A tracked robot's body hangs between two track units. This piece spaces one corner of the body from its track unit and ties the two together.

Datum: the axis of a 16 mm square bar that runs across the gap; y is rearward, z up.

- The gap between body wall and track plate is 63.5 mm.
- A second bar lies at z 73. The two bars take the bending.
- The body wall has 6.6 mm holes at y 38, z 9 and 63. The track plate has them at y 38, z -45 and 63, and one at z -18 from which the unit hangs during assembly.
- Screws come from inside the body and from inside the track unit.
- A 16 mm square rib, 58 mm long, is carried at z -17 with its rear face at y 12. It has M5 threads 14 mm to each side of the middle.
- Load: up to 970 N vertically.
- Mud and wet grass. 400 a year, for left and right corners.

The piece has to fill a 63.5 mm gap and offer threads on two facing walls. A channel folded from 3.04 mm 5052 sheet does both without a weld. Its web stands at y 12, 4 mm behind the bars, and also backs the rib, which takes two screws through 5.5 mm holes.

The legs are only 57 mm apart inside, where loose nuts would be awkward to hold, so they carry pressed-in M6 clinch nuts and the screws are driven from the far sides. Each leg has the same three 8.75 mm nut holes at 54 mm pitch and one 6 mm hole for a hanger stud. Only some are used at each wall, but one shape then fits left and right.

The channel is 144 mm tall, which leaves 18 mm from the end holes' centres to the edge. In shear the web sees 970 / (144 x 3.04) = 2.2 MPa. The 42 mm legs have rounded corners, and the piece is powder coated.

CAD program (FreeCAD, mm):

```python
"""Outrigger channel."""

import FreeCAD as App
import Part
from FreeCAD import Vector

T_SHEET = 3.04
CLEAR = {3: 3.4, 4: 4.5, 5: 5.5, 6: 6.6, 8: 8.5, 12: 13}  # clearance hole of each thread
CLINCH_HOLE = {5: 6.4, 6: 8.75}  # seats of self-clinching nuts
TRACK_X = 330
FRAME_W = 82
SIDE_X = 225.5  # outer face of the side plates
OUTRIGGER_X = TRACK_X - FRAME_W / 2
OUTRIGGER_L = OUTRIGGER_X - SIDE_X
CHANNEL_Z = 208
CHANNEL_H = 144
CHANNEL_LEG = 42
CHANNEL_HOLE_Y = 26
CHANNEL_PITCH = 54
CHANNEL_STUD = 6
RIB_Z = 182
RIB_SCREW = 14


def rounded_block(w, y, radius):
    """A block from -w to w that starts at y, with its two upright edges there rounded."""
    block = Part.makeBox(2 * w, CHANNEL_LEG, CHANNEL_H, Vector(-w, y, -CHANNEL_H / 2))
    edges = [e for e in block.Edges if abs(e.CenterOfMass.y - y) < 0.01 and abs(e.CenterOfMass.z) < 0.01]
    return block.makeFillet(radius, edges)


def make_outrigger_channel():
    """The web's front face is y = 0 and mid-height is z = 0; from the bar's axis these lie at y 12 and z 9."""
    w = OUTRIGGER_L / 2
    # The bends have an inner radius of one thickness.
    channel = rounded_block(w, 0, 2 * T_SHEET).cut(rounded_block(w - T_SHEET, T_SHEET, T_SHEET))
    corners = [e for e in channel.Edges if e.CenterOfMass.y > CHANNEL_LEG - 0.01 and abs(e.Length - T_SHEET) < 0.01]
    channel = channel.makeFillet(5, corners)

    holes = []
    for k in (-1, 0, 1):
        start = Vector(-OUTRIGGER_L, CHANNEL_HOLE_Y, k * CHANNEL_PITCH)
        holes.append(Part.makeCylinder(CLINCH_HOLE[6] / 2, 2 * OUTRIGGER_L, start, Vector(1, 0, 0)))
    start = Vector(-OUTRIGGER_L, CHANNEL_HOLE_Y, -CHANNEL_PITCH / 2)
    holes.append(Part.makeCylinder(CHANNEL_STUD / 2, 2 * OUTRIGGER_L, start, Vector(1, 0, 0)))
    for s in (1, -1):
        start = Vector(s * RIB_SCREW, -T_SHEET, RIB_Z - CHANNEL_Z)
        holes.append(Part.makeCylinder(CLEAR[5] / 2, 3 * T_SHEET, start, Vector(0, 1, 0)))
    return channel.cut(holes)


result = make_outrigger_channel()
Part.show(result)
```
